A drone's water lance is steadied by two slanting stays. Each ends at the front cross tube of the landing gear, and this part joins the two.

The cross tube is 6061 aluminium, 16 mm in diameter with a 3 mm wall, and it may not be drilled here. Take its axis as datum. The stay's bolt, M5, sits 26 mm ahead of that axis, in a plane through it that rises 11° forwards. The stay's end is flat, 17.7 mm wide, and runs 9 mm past the bolt towards the tube. Seen from above, the stay heads 16° inwards. A leg of the landing gear stands beside it, its surface 18 mm outboard of the bolt.

If the stays took the whole recoil of the jet, each would push with 170 N. The gear is painted as one piece and lands in mud. 400 a year.

With no hole allowed in the tube, the lug is welded on. It is cut by laser from 6061-T6, which welds well to a tube of the same alloy. At 4 mm it is close to the tube's 3 mm wall, so both take the weld's heat alike. Strength isn't the limit: 170 N on a 5 mm bolt in 4 mm plate is under 10 MPa.

The foot meets the tube's surface 18 mm from the bolt. That leaves about 7 mm between the slanting stay's nearest corner and the foot's edge. A 3 mm fillet weld takes up part of that, so the stay clears the bead by about 4 mm. The foot is 28 mm wide for a long weld, yet stays 4 mm clear of the leg. From there the sides taper to an 18 mm nose with 7 mm corner radii, 9 mm beyond the hole's centre.

The hole is 5.5 mm, which takes up small errors from welding. Powder coating follows with the finished gear.

The part in build123d (millimetres):

```python
"""Stay lug. From its hole; the brace lies toward +x."""

from build123d import *

CLEAR = {3: 3.4, 4: 4.5, 5: 5.5, 6: 6.6, 8: 9}  # ISO 273 clearance holes
BRACE_D = 16
STAY_LUG_REACH, STAY_LUG_W, STAY_LUG_T, STAY_LUG_R = 26, 28, 4, 9  # welded to the front brace on its neutral axis

foot = STAY_LUG_REACH - BRACE_D / 2
with BuildPart() as lug:
    with BuildSketch() as blank:
        Polygon((foot, -STAY_LUG_W / 2), (foot, STAY_LUG_W / 2), (-STAY_LUG_R, STAY_LUG_R), (-STAY_LUG_R, -STAY_LUG_R), align=None)
        fillet(blank.vertices().group_by(Axis.X)[0], STAY_LUG_R - 2)
        Circle(CLEAR[5] / 2, mode=Mode.SUBTRACT)
    extrude(amount=STAY_LUG_T)

result = lug.part
```
